On a worn stage prop, an artificial thumb copies the wearer's. One stiff link carries the motion between them, pivoted at both ends. Ten a year are needed.

Datum: the first pivot, on the artificial thumb, at the link's mating face. X is the pivot axis, out of that face.

- Second pivot, on the wearer's side: X 9.1, Y −60.1, Z 82.8 mm. Its axis leans from X by 5.7° toward +Y and 2.1° toward +Z. The mating face looks the same way as the first.
- Both pivots are M2 screws that turn freely in the link, with 5 mm nylon washers against the mating faces.
- The link passes over the ends of both thumbs. Near mid-span it must stand at least 15 mm off the straight line between the pivots, on the +Y, +Z side.
- Push or pull: 5 N along that line.
- It is in full view, so it should look slender.

A slender curved link that both pushes and pulls suggests bent rod. I use 3 mm aluminium, bent and flattened soft, then solution-treated, quenched and aged to 6061-T6.

Two bends make the curve: 48° at 65 mm radius, then 21° at 80 mm, turned 16° out of the first one's plane. The rod then stands about 19 mm off the line between the pivots. Stress at 5 N is 5 × 19 / 2.65 = 36 MPa, far below the alloy's yield of about 240 MPa.

Each end is hammered to 1.2 mm thick and 5.9 mm wide, flush with one side of the rod. That covers the 5 mm washer. The far end is turned 10° about the rod to bring its face to the second pivot's angle. The holes are 2.2 mm, free on an M2 screw.

Each end has a 14 mm straight. After the flat and its run-out, 4.4 mm of round rod is left before the bend.

CAD program (FreeCAD, mm):

```python
"""Thumb arch.

The axes are the brief's, but the origin is on the rod's centre line at its first end: the brief's datum lies at X 1.5, Y 0, Z 3.
"""

import FreeCAD as App
import Part
from FreeCAD import Vector

ROD_D = 3  # this link is of the 3 mm rod
FLAT_T, FLAT_W, RUN_OUT, EYE_AT = 0.4 * ROD_D, 1.96 * ROD_D, 1.2 * ROD_D, ROD_D  # an end is hammered flat, flush with one side
PIVOT_HOLE = 2.2
ARCH_LEG = 14
BENDS = [(ARCH_LEG, 281, 48, 65), (6, -16, 21, 80)]  # feed, turn, angle, radius
EYE_TURN = 10  # turn of the far eye
FLAT = 2 * EYE_AT  # a flattened end's length

X, Y, Z = Vector(1, 0, 0), Vector(0, 1, 0), Vector(0, 0, 1)


def move(x, y, z):
    return App.Placement(Vector(x, y, z), App.Rotation())


def turn_about(axis, angle):
    return App.Placement(Vector(), App.Rotation(axis, angle))


def rod_path(bends, last):
    """The centre line of a rod that starts along +z, and the frame at its end."""
    at, side, edges = App.Placement(), 0, []
    for feed, turn, angle, radius in [*bends, (last, 0, 0, 0)]:
        start, at, side = at.Base, at * move(0, 0, feed), side + turn
        edges.append(Part.makeLine(start, at.Base))
        if angle:
            arc = [at * turn_about(Z, side) * move(radius, 0, 0) * turn_about(Y, a) * move(-radius, 0, 0) * turn_about(Z, -side)
                   for a in (0, angle / 2, angle)]
            edges.append(Part.Arc(*(p.Base for p in arc)).toShape())
            at = arc[-1]
    return edges, at


def rounded_rectangle(x, z, length, width, radius):
    """A wire parallel to XY, centred on (x, 0, z)."""
    a, b = length / 2 - radius, width / 2 - radius
    centres = [(x + a, b), (x - a, b), (x - a, -b), (x + a, -b)]
    arcs = [Part.makeCircle(radius, Vector(cx, cy, z), Z, 90 * i, 90 * (i + 1)) for i, (cx, cy) in enumerate(centres)]
    edges = []
    for arc, following in zip(arcs, arcs[1:] + arcs[:1]):
        edges += [arc, Part.makeLine(arc.Vertexes[-1].Point, following.Vertexes[0].Point)]
    return Part.Wire(edges)


def flattened_end():
    x, w = ROD_D / 2, FLAT_W / 2
    left, right = Vector(x, -w, EYE_AT), Vector(x, w, EYE_AT)
    top_left, top_right = Vector(x, -w, FLAT), Vector(x, w, FLAT)
    outline = Part.Wire([
        Part.Arc(left, Vector(x, 0, EYE_AT - w), right).toShape(),
        Part.makeLine(right, top_right),
        Part.makeLine(top_right, top_left),
        Part.makeLine(top_left, left)])
    eye = Part.Face(outline).extrude(Vector(-FLAT_T, 0, 0))
    eye = eye.cut(Part.makeCylinder(PIVOT_HOLE / 2, FLAT_T + 2, Vector(x - FLAT_T - 1, 0, EYE_AT), X))
    run_out = Part.makeLoft([
        rounded_rectangle((ROD_D - FLAT_T) / 2, FLAT, FLAT_T, FLAT_W, 0.05),
        rounded_rectangle(0, FLAT + RUN_OUT, ROD_D - 0.05, ROD_D - 0.05, ROD_D / 2 - 0.05)], True, True)
    return eye.fuse(run_out).removeSplitter()


edges, end = rod_path(BENDS, ARCH_LEG)
first, last = Vector(0, 0, FLAT + RUN_OUT), end * move(0, 0, -FLAT - RUN_OUT)
round_part = Part.Wire([
    Part.makeLine(first, Vector(0, 0, ARCH_LEG)),
    *edges[1:-1],
    Part.makeLine((end * move(0, 0, -ARCH_LEG)).Base, last.Base)])
rod = round_part.makePipeShell([Part.Wire([Part.makeCircle(ROD_D / 2, first, Z)])], True, False)

# Looks back along the rod from its far end, with x toward the flush side.
far_end = end * turn_about(Z, EYE_TURN) * turn_about(X, 180)

near_eye = flattened_end()
far_eye = flattened_end().transformed(far_end.toMatrix())

result = rod.fuse(near_eye).fuse(far_eye).removeSplitter()
Part.show(result)
```
